We need the frame that joins basket and wheels on a miniature wire shopping cart, 200,000 a year. Measure from the point on the desk midway between the rear wheels.

Four flat-topped wheel brackets, 7.3 mm wide and 10.5 long, reach 17.7 mm up. They sit 31.8 mm either side at the rear axle and 21.7 either side 76.5 mm forward, each turned in 7.5 degrees. Five 1.6 mm floor wires, 11.7 mm apart about the middle, need carrying 10 mm forward of the datum. Their undersides are 41.6 mm up there. A separate support stands on your frame, with feet running from 25.7 mm either side at 46 mm forward to 24.0 at 59.

Allow 8 N at the floor wires, or 12 N through the support. Another cart's nose, 53 mm wide and 21 high, enters from behind between the wheels. The shop's bender takes wire up to 3 mm. The cart must look bright, and some will stand in damp bathrooms.

One wire can do the whole job: two rails over the brackets, joined at the front, curling up at the rear and crossing under the floor wires. Nothing then crosses the rear at wheel height, and the incoming nose has 63 mm between the rising legs.

I take 2.5 mm mild steel wire, bent on the wire bender with 4.5 mm radii and chromed after welding. The rails follow the brackets' 7.5 degrees, so each bracket is welded along the wire. The curl stands 17.6 mm behind the floor crossing. With 4 N a side that gives 4 x 17.6 / 1.53 = 46 MPa. The support's 6 N a side bends a rail between its brackets to about 65 MPa. Both are far below 235.

The loop closes with a butt weld under the floor, 5.9 mm off centre. That is midway between two floor wires, where the joint can be reached and dressed.

The part in CadQuery (millimetres):

```python
"""Chassis."""

from math import radians, tan
import cadquery as cq

MESH_D = 1.6
CHASSIS_D = 2.5
SET_DOWN = 0.3  # crossed wires sink into each other at a resistance weld
BUTT_GAP = 0.04  # the chassis is butt welded shut; its seam is drawn as a gap
CHASSIS_R = 4.5
WHEEL_D = 13
FORK_H = 11.2
TRACK, RAIL_TAPER = 63.6, 7.5
NOSE_Y, HEEL_Y, KNEE_Z, KNEE_W, BRIDGE_W, BRIDGE_AT = 83.5, -7.5, 32.5, 67.2, 70.5, 6
SLOPE = 5.5
FLOOR_Y = 4
FLOOR_Z = 41.8
PITCH_REAR = 11.8
CHASSIS_SEAM_X = PITCH_REAR / 2  # midway between two floor wires, its flash dressed off


def crossing(a, b):
    """Distance between the centres of two wires that are welded across each other."""
    return (a + b) / 2 - SET_DOWN


def point(place, x=0, y=0, z=0):
    return (place * cq.Location((x, y, z))).toTuple()[0]


def flipped(points):
    """The other side of a symmetric wire."""
    return [(-x, y, z) for x, y, z in reversed(points)]


def rail_x(y):
    return TRACK / 2 - y * tan(radians(RAIL_TAPER))


RAIL_Z = WHEEL_D / 2 + FORK_H + CHASSIS_D / 2
FLOOR = cq.Location((0, FLOOR_Y, FLOOR_Z), (1, 0, 0), SLOPE)


def bent_line(points, radius):
    return cq.Wire.makePolygon([cq.Vector(*p) for p in points]).fillet(radius)


def chassis_line():
    """A tapered loop that curls up at the rear, butt welded under the floor."""
    start, end, corner = (point(FLOOR, x, BRIDGE_AT, -crossing(MESH_D, CHASSIS_D))
                          for x in (CHASSIS_SEAM_X + BUTT_GAP / 2, CHASSIS_SEAM_X - BUTT_GAP / 2, BRIDGE_W / 2))
    side = [corner, (KNEE_W / 2, HEEL_Y, KNEE_Z), *((rail_x(y), y, RAIL_Z) for y in (HEEL_Y, NOSE_Y))]
    return bent_line([start, *side, *flipped(side), end], CHASSIS_R)


line = chassis_line()
d = CHASSIS_D

result = (
    cq.Workplane(cq.Plane(origin=line.startPoint(), normal=line.tangentAt(0)))
    .circle(d / 2)
    .sweep(line, transition="transformed")
)
```
